Four spacers hang a drone's payload deck below its battery tray, and 800 are needed a year. Measured up from the deck's top face, the tray's underside is at 43.2 mm. An M5 stud stands 10.5 mm out of the deck, which is a 4 mm laminate sheet with 5.5 mm holes. From above, an M4 countersunk screw reaches 5.2 mm below the tray. Each spacer carries about 57 N in tension, and some 560 N in a hard landing. Whoever services the aircraft must be able to tighten it on the stud with an ordinary spanner, outdoors and among crop chemicals.

The spanner settles the stock: hexagon bar, 11.1 mm (7/16 in) across flats, needs no flats milled. I saw it, then face, drill and tap both ends on the lathe, which also makes the ends square to the axis. The length is 43.2 mm.

The lower end has an M5 thread 14 mm deep, so the stud never bottoms and the end face clamps the deck. That face leaves about 83 mm² round the 5.5 mm hole, a broad seat for laminate. The upper end has M4, 11 mm deep, again more than the screw needs.

Even 560 N is light work. On the M4 screw's 8.8 mm² it makes 64 MPa, and the post keeps at least 3 mm of wall round the M5 thread. Aluminium 6061-T6 is therefore strong enough, and anodising protects it.

The model, in build123d:

```python
"""Cage post."""

from build123d import *

PACK_Z = 328
TRAY_T = 4.76
TRAY_Z = PACK_Z - TRAY_T
CAGE_T = 4
ROD_THREAD = 14
TANK_Z = 131
TANK_H = 141
PAD_T = 4
DECK_Z = TANK_Z + TANK_H + PAD_T
POST_AF = 11.112
POST_THREAD = 11
POST_H = TRAY_Z - DECK_Z - CAGE_T

with BuildPart() as post:
    with BuildSketch():
        RegularPolygon(POST_AF / 2, 6, major_radius=False)
    extrude(amount=POST_H)
    Hole(5 / 2, ROD_THREAD)
    with Locations((0, 0, POST_H)):
        Hole(4 / 2, POST_THREAD)

result = post.part
```
